Inside a robot wrist, a 6 mm shaft carries a small mitre gear at one end and drives a reducer at the other. We need the piece that holds this shaft's bearings in the wrist casting. Distances are along the shaft from the point where the gear axes cross.

- Casting: 18 mm bore up to 26, where a flat seat begins, in a 35 mm pocket; four M3 threads, 6 deep, on a 26 mm circle.
- Gear: its hub ends at 15. The tooth force is 76 N at 6.8 from the crossing, at peak, and pushes the gear away from it.
- Reducer input: a hub 14.6 mm across begins at 31.5; wider parts begin at 35.5.
- Speed is up to 5000 rpm, in grease.
- The shaft, bearings and gear go in as one unit.

Yearly need: 1,500.

The room between the gear's hub and the reducer is 16.5 mm, and the carrier uses 16 of it to set two 6 × 13 × 5 bearings as far apart as they will go: 11 mm between centres. With the tooth force 10.7 mm beyond the first bearing, that one carries 76 × (1 + 10.7 / 11) = 150 N.

I turn it from 6061 bar. A 17.98 mm nose centres it in the casting, and a 34 mm flange, 5 thick, lies on the seat. Each end has a 13.01 mm bearing seat, a sliding fit, since the inner rings are pressed on the shaft. The 11 mm bore between them leaves a shoulder for each outer ring, and the first one takes the gear's thrust.

Four M3 × 10 screws go in from the reducer's side. Their heads end at 34, below the wide parts.

The part in FreeCAD (millimetres):

```python
"""Bevel carrier."""

import FreeCAD as App
import Part
from FreeCAD import Vector
from math import cos, radians, sin

CLEAR = {3: 3.4}  # ISO 273
FIT = 0.02
SLIP = 0.01
LEAD = 0.5  # lead-in chamfer
BALLS = {"686": (6, 13, 5)}
MITRE_BACK = 15
CARRIER_NOSE, CARRIER_D, CARRIER_PCD, CARRIER_Z = 18, 34, 26, (26, 31)


def polar(r, angle):
    return r * cos(radians(angle)), r * sin(radians(angle))


def circle_of(pcd, count, start=0):
    return [polar(pcd / 2, start + k * 360 / count) for k in range(count)]


def spun(points):
    """A body of revolution from (radius, height) points."""
    corners = [Vector(r, 0, z) for r, z in points]
    face = Part.Face(Part.makePolygon(corners + corners[:1]))
    return face.revolve(Vector(0, 0, 0), Vector(0, 0, 1), 360)


def bevel_carrier():
    (low, high), (_, seat, seat_w) = CARRIER_Z, BALLS["686"]
    nose_r = (CARRIER_NOSE - FIT) / 2
    flange_r = CARRIER_D / 2
    seat_r = (seat + SLIP) / 2
    bore_r = 11 / 2
    bore_lead = 0.3
    outside = [
        (nose_r - LEAD, MITRE_BACK),
        (nose_r, MITRE_BACK + LEAD),
        (nose_r, low),
        (flange_r - LEAD, low),
        (flange_r, low + LEAD),
        (flange_r, high - LEAD),
        (flange_r - LEAD, high),
    ]
    inside = [
        (seat_r + LEAD, MITRE_BACK),
        (seat_r, MITRE_BACK + LEAD),
        (seat_r, MITRE_BACK + seat_w),
        (bore_r + bore_lead, MITRE_BACK + seat_w),
        (bore_r, MITRE_BACK + seat_w + bore_lead),
        (bore_r, high - seat_w - bore_lead),
        (bore_r + bore_lead, high - seat_w),
        (seat_r, high - seat_w),
        (seat_r, high - LEAD),
        (seat_r + LEAD, high),
    ]
    body = spun(outside + inside[::-1])
    drills = [
        Part.makeCylinder(CLEAR[3] / 2, high - low + 2, Vector(x, y, low - 1))
        for x, y in circle_of(CARRIER_PCD, 4, 45)
    ]
    return body.cut(drills)


result = bevel_carrier()
Part.show(result)
```
